Design the core of a throwing wheel for a table tennis robot. It sits directly on a small motor's shaft and carries a soft tyre.

- Shaft: 2.3 mm, 2.0 mm over its flat, 12 mm long from the motor's face. The flat starts 2.5 mm from the face. The motor's boss stands out 2 mm.
- The wheel's middle plane must lie 12 mm from the motor's face.
- The shaft's end must stay free for 2 mm, for a push-on clip.
- Tyre: 40.2 mm bore, 12.8 mm wide, glued to the hub. It needs a stop on the motor's side and must end 7 mm beyond the middle plane on the other.
- The wheel runs in a slot 16.4 mm wide, centred on that plane.
- Up to 9,200 rpm; torque to 0.033 N m; low mass for quick speed changes.
- 30,000 a year, with no balancing step.

Without balancing, the hub must come out round and even, so I mould it in nylon and keep every wall thin and symmetrical. Nylon also stretches enough for a press fit on a steel shaft.

A rim about 1.7 mm thick and 14 mm wide hangs on a 2 mm web. The web sits on the motor's side of the middle plane, which leaves the last 2 mm of shaft free for the clip. A boss 7 mm across runs from the web to 2.5 mm before the motor's face, clear of its 2 mm boss.

The bore is 2.24 mm, 1.95 mm over the flat. It grips the shaft by about 0.05 mm along some 7 mm, and the flat carries the torque.

The tyre's seat tapers from 40.1 to 39.8 mm for draft. The tyre slips on with 0.1 to 0.4 mm of play, which the glue fills; the glue alone keeps it from turning on the hub and from lifting off at speed. A flange, 42.4 mm across and 1.2 mm thick, stops the tyre on the motor's side. At 9,200 rpm the rim's own hoop stress is about 1,130 x 19.3² = 0.4 N/mm², which is negligible.

The part in CadQuery (millimetres):

```python
"""Wheel hub. z = 0 is the wheel's middle plane; the motor lies toward +z, with its face at z = 12."""

from math import sqrt
import cadquery as cq

WHEEL_W = 14
HUB_D = 40
HUB_FACE = 2  # the shaft stands out so far for its clip
MOTOR_X = 12


def flatted(plane, d, flat):
    """A circle with one flat toward +v, flat from its far side."""
    v = flat - d / 2
    u = sqrt((d / 2) ** 2 - v**2)
    return plane.moveTo(-u, v).threePointArc((0, -d / 2), (u, v)).close()


half = WHEEL_W / 2
top = MOTOR_X - 2.5

hub = (
    cq.Workplane("XZ")
    .polyline([
        (0, HUB_FACE),
        (HUB_D / 2 - 1.8, HUB_FACE),
        (HUB_D / 2 - 1.7, -half),
        (HUB_D / 2 - 0.4, -half),
        (HUB_D / 2 - 0.08, 0.6 - half),
        (HUB_D / 2 + 0.06, half - 1.2),
        (HUB_D / 2 + 1.2, half - 1.2),
        (HUB_D / 2 + 1.2, half),
        (HUB_D / 2 - 1.6, half),
        (HUB_D / 2 - 1.7, HUB_FACE + 2),
        (3.5, HUB_FACE + 2),
        (3.4, top),
        (0, top),
    ])
    .close()
    .revolve(360, (0, 0), (0, 1))
)

bore = flatted(cq.Workplane("XY").workplane(offset=top), 2.24, 1.95).extrude(-MOTOR_X)
hub = hub.cut(bore)  # pressed on the 2.3 shaft

lead = cq.Solid.makeCone(2.9 / 2 - 0.6, 2.9 / 2, 0.6, cq.Vector(0, 0, top - 0.6), cq.Vector(0, 0, 1))
hub = hub.cut(cq.Workplane(obj=lead))

result = hub
```
